We need an anchor that ties the piston rod of an air cylinder to the base of a slide, so that the barrel moves and the rod stays.

Take as datum the point on the base face directly under the rod's axis. The axis runs parallel to the face, 25 mm above it. The rod ends in a floating joint with an M10 x 1.25 stud, 20 mm long; a 5 mm jam nut locks against the anchor. The base is 20 mm aluminium, with two M6 threads 16 mm either side of the axis, square to it.

A carriage plate passes 38 mm above the base, and guide blocks pass 30 mm to each side of the axis. The rod pushes or pulls with up to 804 N. Fixing screws are tightened to 9 N m. Volume is 300 a year, in dust and coolant mist.

The low ceiling and the 25 mm lever decide this part. A plain block, 20 x 50 x 36 mm, clears the carriage by 2 mm and the blocks by 5 mm each side.

It is milled from C45 bar and blackened. Steel lets the rod's thread be cut straight into the block. The M10 x 1.25 hole goes right through, and 15 mm of stud engages beyond the jam nut.

Two M6 screws hold it from above. Their counterbores are 18 deep, so 30 mm screws reach 12 mm into the base. At 804 N the block tries to tip over its edge, 10 mm from the screws: 804 x 25 / 10 / 2 = 1.0 kN a screw, against about 7.5 kN of preload. Between each counterbore and the rod's thread 5.5 mm of steel remains.

CAD program (CadQuery, mm):

```python
"""Rod lug."""

import cadquery as cq

CLEAR = 6.6
CBORE = 11
LUG_T, LUG_W, LUG_H, LUG_SCREW_PITCH, LUG_CBORE_DEEP = 20, 50, 36, 32, 18
CYL_OFF = 25
ROD_THREAD = 10


def row(pitch, count=2):
    return [pitch * (k - (count - 1) / 2) for k in range(count)]


LUG_HOLES = [(0, y) for y in row(LUG_SCREW_PITCH)]

lug = (
    cq.Workplane("XY")
    .box(LUG_T, LUG_W, LUG_H, centered=(True, True, False))
    .faces(">Z")
    .workplane(origin=(0, 0, LUG_H))
    .pushPoints(LUG_HOLES)
    .cboreHole(CLEAR, CBORE, LUG_CBORE_DEEP)
    .faces(">X")
    .workplane(origin=(0, 0, CYL_OFF))
    .hole(ROD_THREAD)
)

result = lug
```
